Through this lens one eye sees its own face in a mirror 25 cm away. It needs +2.00 dioptres within 0.12, a blue-light filter and its optical centre 31.5 mm from the rim's pivot. The closed, slightly elastic rim takes it from behind without glue. Its groove is an oval 51.8 x 38.4 mm at the root, centred 34 mm from the pivot and 0.5 mm deep, with a flat ledge toward the eye and a front flank at 55 degrees to it. The ledge's plane tilts 7.6 degrees, outer end toward the wearer. The rim's front is dished to a 124 mm radius; its foremost point lies 18 mm from the pivot and 5.5 mm ahead of the ledge's middle. At the top, a notch 8.4 mm wide begins 1.4 mm behind the rim's front and opens to the rear, its roof 0.2 mm above the groove's root. Sizes scatter by about 0.15 mm. Yearly need: 200,000.

Acrylic is clear and light, moulds to optical faces and takes the blue-light absorber in the resin. With its index of 1.49, a front radius of 123 mm and a rear one of 245 mm give +2.00 dioptres at 3.2 mm thickness. The front is concentric with the rim's dish, 1 mm behind it. The outer end is still about 1.5 mm thick.

The edge carries a ridge shaped like the groove but 0.2 mm longer and higher, more than the scatter, so the flank always wedges it against the ledge. Its crest is blunted by 0.15 mm to stay off the root. The mould's polished halves part there.

A thick middle needs a thick gate, so a pad 8 mm wide on the upper edge takes it and lies in the rim's notch. Pad and ridge end in one flat, 0.6 mm under the notch's roof, so the scar has room. The ridge loses its full hold along that flat.

The part in CadQuery (millimetres):

```python
"""Lens."""

from math import copysign, cos, pi, radians, sin, sqrt, tan
import cadquery as cq

DRAFT = 1
RIM_X, RIM_A, RIM_B, RIM_FULLNESS = 34, 28, 21.3, 2.3  # an oval a little fuller than an ellipse
RIM_W = 2.6
OPENING_R = 0.5
LIP, FLANK_ANGLE = 0.5, 55  # depth all round, and angle between flank and ledge
GROOVE = RIM_W - LIP  # its root, from the outside of the rim
LEDGE_Y, LEDGE_TILT = 6.4, 7.6  # the plane of the ledge, in the middle of the oval
LENS_GRIP = 0.1  # the lens is so much larger than the groove all round, and keeps the rim stretched
BLUNT = 0.15  # taken off the crest of the ridge
LENS_FRONT_R, LENS_REAR_R, LENS_T = 123, 245, 3.2
PUPIL_X = 31.5
APEX_X, APEX_Y = 18, 1.9  # the foremost point of its face
LENS_CENTRE = cq.Vector(APEX_X, APEX_Y + LENS_FRONT_R, 0)  # of its face and of the rim's dish
PAD_W, PAD_Y, PAD_PLAY = 8, 0.6, 0.2  # a flat pad on its upper edge takes the gate, and lies free in a notch of the rear lip
SCAR_ROOM = 0.6  # pad and ridge end in one flat so far under the roof of the notch, for the scar of the gate
ROOT_Z = RIM_B - GROOVE  # the top of the groove
PAD_Z = ROOT_Z + PAD_PLAY - SCAR_ROOM


def drafted(depth):
    return depth * tan(radians(DRAFT))


def ball(centre, radius):
    return cq.Workplane(origin=centre.toTuple()).sphere(radius)


def oval(inset, start=0, steps=48):
    """Points round the rim, inset from its outside; they begin start degrees from its outer end."""
    def full(v):
        return copysign(abs(v) ** (2 / RIM_FULLNESS), v)
    turns = [radians(start) + 2 * pi * (k + 0.5) / steps for k in range(steps)]
    points = [cq.Vector(RIM_X + RIM_A * full(cos(t)), RIM_B * full(sin(t)), 0) for t in turns]
    parameters = [0.0]
    for p, q in zip(points, points[1:] + points[:1]):
        parameters.append(parameters[-1] + (q - p).Length)
    curve = cq.Edge.makeSpline(points, periodic=True, parameters=parameters)
    inward = cq.Vector(0, 0, -inset)
    return [p + curve.tangentAt(u, mode="parameter").cross(inward) for p, u in zip(points, parameters)]


def on_ledge(inset):
    """Points round the rim in the plane of the ledge, inset from its outside."""
    return [cq.Vector(p.x, LEDGE_Y + (p.x - RIM_X) * tan(radians(LEDGE_TILT)), p.y) for p in oval(inset, start=90)]


def oval_plug(root, rings):
    """A loft through ovals, each given by its inset from the root, how far it has risen along the flank, and a step toward the wearer."""
    tilt = radians(LEDGE_TILT)
    flank = cq.Vector(sin(tilt), -cos(tilt), 0) * tan(radians(FLANK_ANGLE))
    wires = []
    for inset, rise, step in rings:
        points = [p + flank * rise + cq.Vector(0, step, 0) for p in on_ledge(root + inset)]
        edge = cq.Edge.makeSpline(points, periodic=True, parameters=list(range(len(points) + 1)))
        wires.append(cq.Wire.assembleEdges([edge]))
    return cq.Workplane(obj=cq.Solid.makeLoft(wires, ruled=True))


def gate_pad():
    """The pad on the lens; it runs out to the rear."""
    return (
        cq.Workplane("XZ")
        .center(RIM_X, ROOT_Z - RIM_W / 2)
        .rect(PAD_W, RIM_W)
        .extrude(-20)
        .edges("|Y")
        .fillet(OPENING_R)
        .intersect(ball(LENS_CENTRE, LENS_FRONT_R - PAD_Y))
    )


def make_lens():
    pole = cq.Vector(PUPIL_X, LENS_CENTRE.y - sqrt(LENS_FRONT_R ** 2 - (PUPIL_X - APEX_X) ** 2), 0)
    optical_axis = (LENS_CENTRE - pole).normalized()
    edge = LIP + 2 * LENS_GRIP  # beside the ridge it stays clear of the rim
    above_pad = cq.Workplane(origin=(RIM_X, 0, PAD_Z)).box(100, 100, 10, centered=(True, True, False))
    # edge ahead of the ridge, flank and crest; edge behind the ridge; pad of the gate, and its flat; the two faces
    return (
        oval_plug(GROOVE - LENS_GRIP, [(edge + drafted(5), edge, -5), (edge, edge, 0), (BLUNT, BLUNT, 0), (BLUNT, 0, 0)])
        .union(oval_plug(GROOVE - LENS_GRIP, [(edge, 0, -BLUNT), (edge + drafted(5), 0, 5)]))
        .union(gate_pad())
        .cut(above_pad)
        .intersect(ball(LENS_CENTRE, LENS_FRONT_R))
        .cut(ball(pole + optical_axis * (LENS_T + LENS_REAR_R), LENS_REAR_R))
    )


result = make_lens()
```
